- Keeps the inner rings of two ball bearings 5.5 mm apart on a rotating shaft, and carries axial force between them.
- Datum: the rear bearing's face, z = 0; the front bearing's face is at z = 5.5.
- Inner rings: 15 mm bore with 0.2 mm chamfers, 16.8 mm outside. Shields begin at 17 mm diameter.
- Shaft: 14.9 mm between the bearings, with a 0.3 mm end chamfer and a 15.01 mm journal that passes through.
- Round the spacer, standing still: a wave washer with a 17.8 mm bore from z = 0 to 1.1, then a 19.5 mm bore to z = 5.5.
- Assembly: the spacer is dropped in loose, then the washer; the shaft must find its way through unaided.
- Force: 130 N while the shaft is pressed in, then a steady 1.2 kN.
- It turns at up to 660 rpm, at -10 to 80 °C.
- 3,000 a year.

A plain tube would carry the force but could lie too far off centre. At 16.8 mm outside in a 19.5 mm bore, it could shift 1.35 mm and keep the wave washer from dropping over it.

So the middle has a belly of 18.7 mm, which limits the shift to 0.4 mm and still turns freely. The chamfers on shaft and spacer catch that much. The belly stops 1.5 mm from either end. There the necks are 16.8 mm, which clears the wave washer by 0.5 mm and keeps off the bearing shields. Equal necks let the spacer go in either way up.

The bore is 15.1 mm, so the 15.01 mm journal passes through. After the 0.3 mm chamfers, each end face has 28 mm² of contact, so 1.2 kN gives 43 MPa, well within aluminium 6061-T6.

It is turned from bar and faced to 5.5 mm against a stop, since this length sets the bearings' spacing.

CAD program (build123d, mm):

```python
"""Bearing spacer. Carries the press's and the nut's force from inner ring to inner ring, past the balls. Its belly centres it for the shaft."""

from build123d import *

LEAD_IN = 0.3
BEARING_W = 4
INNER_RING_D = 16.8
BEARING_SPAN = 9.5
SPACER_BORE, SPACER_D, SPACER_H = 15.1, 18.7, BEARING_SPAN - BEARING_W
SPACER_NECK = 1.5  # at either end; turns inside the wave washer


def half_section(*corners):
    """The sketch of a turned piece from its corners: (diameter, z), or (diameter, z, chamfer)."""
    with BuildSketch(Plane.XZ) as section:
        with BuildLine():
            Polyline([(d / 2, z) for d, z, *_ in corners], close=True)
        make_face()
        for d, z, size in (c for c in corners if len(c) == 3):
            chamfer(section.vertices().sort_by_distance((d / 2, z))[0], size)
    return section.sketch


with BuildPart() as spacer:
    revolve(half_section(
        (SPACER_BORE, 0, LEAD_IN), (INNER_RING_D, 0), (INNER_RING_D, SPACER_NECK), (SPACER_D, SPACER_NECK, LEAD_IN),
        (SPACER_D, SPACER_H - SPACER_NECK, LEAD_IN), (INNER_RING_D, SPACER_H - SPACER_NECK), (INNER_RING_D, SPACER_H),
        (SPACER_BORE, SPACER_H, LEAD_IN)), Axis.Z)

result = spacer.part
```
